This part leads a magnet's field into steel sheet, closes the air room and guides the piston. Heights are from the sheet, with the soft tread unsqueezed; the metal face belongs at 0.2.

Inside: a magnet 13.5 mm across, magnetised front to back, from 1.3 to 19.3 to grip and 20 higher to release, under a 13.88 mm stem. The piston's damper, 12 x 19 mm, lands at 51.4.

Outside: a 20.5 mm seat from 10.7 up to a pocket at 42.7, which is 24.2 mm across with a flat 11 behind the axis. The barrel, bored 20, starts at 44.2. The tread ring's opening is 20.5 mm round and 15 across its side flats, with 19.4 mm beads from 7.4 to 9.4.

Release air comes from a fitting at 34.6, whose stud reaches 9 mm from the axis. A 2 x 5 mm key pin sits at 49.5, 22 degrees left of front. It reaches into a keyway along the stem, 2.2 mm wide with its floor 3.9 mm from the axis, in which the release air rises. The O-rings are 17.5 x 1.5 mm.

Loads: 6 bar, 188 N landing, 160 N pull. Yearly: 1,500.

The field wants low-carbon steel and the lathe wants free-cutting bar; 11SMnPb30 is both. Nickel plating keeps rust off.

The side flats leave bridges of 0.46 mm, which saturate, so the round ends become two poles. The floor is 0.6 mm for the same reason; 6 bar stresses it to 0.75 x 0.6 x 7² / 0.6² = 61 MPa. From 14.5 to 25 the wall is a 0.4 mm choke. The thick wall above it closes the lifted magnet's field away from the sheet.

The 14 mm bore, H8, guides the stem. A 24 mm collar hangs the sleeve in its pocket, and its flat clocks it. Two O-rings seal the seat and one the barrel. Between the two, a 17.6 mm waist clears the stud by 0.2 mm. A 0.8 mm throttle leads the air inside, and two notches in the rim let it out under the damper.

The flats are milled while the bar is solid. The floor is finished at a light feed, so that it doesn't bulge.

The model, in build123d:

```python
"""Nose sleeve."""

from math import cos, radians, sin
from build123d import *

RING_H = 10.7
FLANGE_H = 9.5
NECK_H = 6
BLOCK_H = 18
Z_FLANGE = RING_H
Z_NECK = Z_FLANGE + FLANGE_H
Z_BLOCK = Z_NECK + NECK_H
Z_BARREL = Z_BLOCK + BLOCK_H
SIDE = 30
Z_RELEASE = 34.6
THROTTLE_D = 0.8  # for the release air; with another in the cylinder's cap, it sets the piston's speed and softens its landing
BORE = 20  # H9
FIT = 0.08  # before coating, h8 in H8 or H9; 0.035 to 0.13 is left after it
SPIGOT_D = BORE - FIT
RIM_H = 7.2  # the sleeve's; its end is the piston's lower stop
SPIGOT_LEAD = 0.3
GROOVE_W = 2
GROOVE_DEPTH = 1.15  # from the bore that the ring seals on
GROOVE_LAND = 1.5  # keeps the ring off the barrel's lead-in
NOSE_D = 20.5
NOSE_FLATS = 15
NOSE_CORNER_R = 2
NOSE_EDGE = 0.2
Z_FACE = 0.2  # the tread stands proud by this much, within 0.12, and the magnet's pull squeezes it flush
SLEEVE_D = NOSE_D - FIT
FLOOR, FLOOR_R = 0.6, 0.4  # 70 MPa in the radius at 6 bar
ROOM_D, ROOM_LEAD = 14, 0.5  # guides the piston's stem
CHOKE_D, Z_CHOKE, Z_SHUNT = 14.8, 14.5, 25  # the poles end inside the housing's seat, which backs them
COLLAR_D, COLLAR_H, COLLAR_FLAT, COLLAR_CORNER_R = 24, 1.4, 10.9, 4
CLIP_D, CLIP_W, Z_CLIP = 19.3, 2.5, 8.4  # groove for the ring's beads
Z_LOWER_SEAL, Z_UPPER_SEAL = 27, 41.2
NOTCH_W, NOTCH_H = 2, 1.2  # air ways under the lower damper
WAIST_D = 17.6  # leaves room for the 6 mm thread of a G1/8 fitting
JET_SINK, JET_ANGLE, Z_JET = 1.5, 22, 35.1
Z_RIM = Z_BARREL + RIM_H
Z_KEY = 49.5  # the key pin stands above the jet, inside the seals
POCKET_H = 1.5
Z_POCKET = Z_BARREL - POCKET_H
RELIEF_H = 10
PIN_D = 2
PIN_SINK = 2.4  # the free pin enters it
KEY_L = 5
HANGING = (Align.CENTER, Align.CENTER, Align.MAX)


def turned(outline):
    """A solid of revolution about z, from (radius, z) corners."""
    with BuildPart(mode=Mode.PRIVATE) as solid:
        with BuildSketch(Plane.XZ):
            Polygon(*outline, align=None)
        revolve(axis=Axis.Z)
    return solid.part


def groove(root_d, z, width):
    """A ring groove of that width, centred on z."""
    return turned([(root_d / 2, z - width / 2), (SIDE / 2, z - width / 2), (SIDE / 2, z + width / 2), (root_d / 2, z + width / 2)])


def nose_outline(grow=0.0):
    with BuildSketch(mode=Mode.PRIVATE) as outline:
        Circle(SLEEVE_D / 2 + grow)
        Rectangle(NOSE_FLATS - FIT + 2 * grow, SIDE, mode=Mode.INTERSECT)
        fillet([v for v in outline.vertices() if abs(v.Y) > 1], NOSE_CORNER_R + grow)
    return outline.sketch


def collar_outline(grow=0.0):
    """Round, with one flat at the back that clocks the sleeve."""
    with BuildSketch(mode=Mode.PRIVATE) as outline:
        Circle(COLLAR_D / 2 + grow)
        with Locations((0, COLLAR_FLAT + grow)):
            Rectangle(SIDE, SIDE, align=(Align.CENTER, Align.MIN), mode=Mode.SUBTRACT)
        fillet([v for v in outline.vertices() if v.Y > 1], COLLAR_CORNER_R + grow)
    return outline.sketch


def jet_side(d, z):
    """A place on the diameter d, on the side of the release air's jet: y runs up, and z points out."""
    out = Vector(-sin(radians(JET_ANGLE)), -cos(radians(JET_ANGLE)), 0)
    return Plane(out * d / 2 + Vector(0, 0, z), x_dir=Vector(0, 0, 1).cross(out), z_dir=out)


body, spigot, choke, room = SLEEVE_D / 2, SPIGOT_D / 2, CHOKE_D / 2, ROOM_D / 2
with BuildPart() as sleeve:
    # nose: two poles, parted by the flats
    with BuildSketch(Plane.XY.offset(Z_FACE)):
        add(nose_outline())
    extrude(amount=Z_CHOKE - Z_FACE)
    chamfer(sleeve.edges().group_by(Axis.Z)[0], NOSE_EDGE)
    # groove for the ring's beads
    add(groove(CLIP_D, Z_CLIP, CLIP_W), mode=Mode.SUBTRACT)
    # choke, shunt, collar and spigot
    add(turned([(0, Z_CHOKE), (choke, Z_CHOKE), (choke, Z_SHUNT), (body, Z_SHUNT), (body, Z_POCKET + COLLAR_H), (spigot, Z_POCKET + COLLAR_H),
                (spigot, Z_RIM - SPIGOT_LEAD), (spigot - SPIGOT_LEAD, Z_RIM), (0, Z_RIM)]))
    with BuildSketch(Plane.XY.offset(Z_POCKET)):
        add(collar_outline())
    extrude(amount=COLLAR_H)
    # grooves for three O-rings
    for z in (Z_LOWER_SEAL, Z_UPPER_SEAL):
        add(groove(NOSE_D - 2 * GROOVE_DEPTH, z, GROOVE_W), mode=Mode.SUBTRACT)
    add(groove(BORE - 2 * GROOVE_DEPTH, Z_BARREL + GROOVE_LAND + GROOVE_W / 2, GROOVE_W), mode=Mode.SUBTRACT)
    # waist behind the release port
    add(groove(WAIST_D, Z_RELEASE, RELIEF_H), mode=Mode.SUBTRACT)
    # the magnet's room, with a lead-in and a radius at its floor
    with BuildSketch(Plane.XZ) as section:
        Polygon((0, Z_FACE + FLOOR), (room, Z_FACE + FLOOR), (room, Z_RIM - ROOM_LEAD), (room + ROOM_LEAD, Z_RIM), (0, Z_RIM), align=None)
        fillet(section.vertices().group_by(Axis.Y)[0].sort_by(Axis.X)[-1], FLOOR_R)
    revolve(axis=Axis.Z, mode=Mode.SUBTRACT)
    # notches in the rim and the key pin's hole
    with Locations((0, 0, Z_RIM)):
        Box(SIDE, NOTCH_W, NOTCH_H, align=HANGING, mode=Mode.SUBTRACT)
    with Locations(jet_side(SPIGOT_D, Z_KEY)):
        CounterSinkHole(PIN_D / 2, PIN_SINK / 2, KEY_L, 90)
    # countersunk throttle for the release air
    with Locations(jet_side(WAIST_D, Z_JET)):
        CounterSinkHole(THROTTLE_D / 2, JET_SINK / 2, WAIST_D - ROOM_D, 90)

result = sleeve.part
```
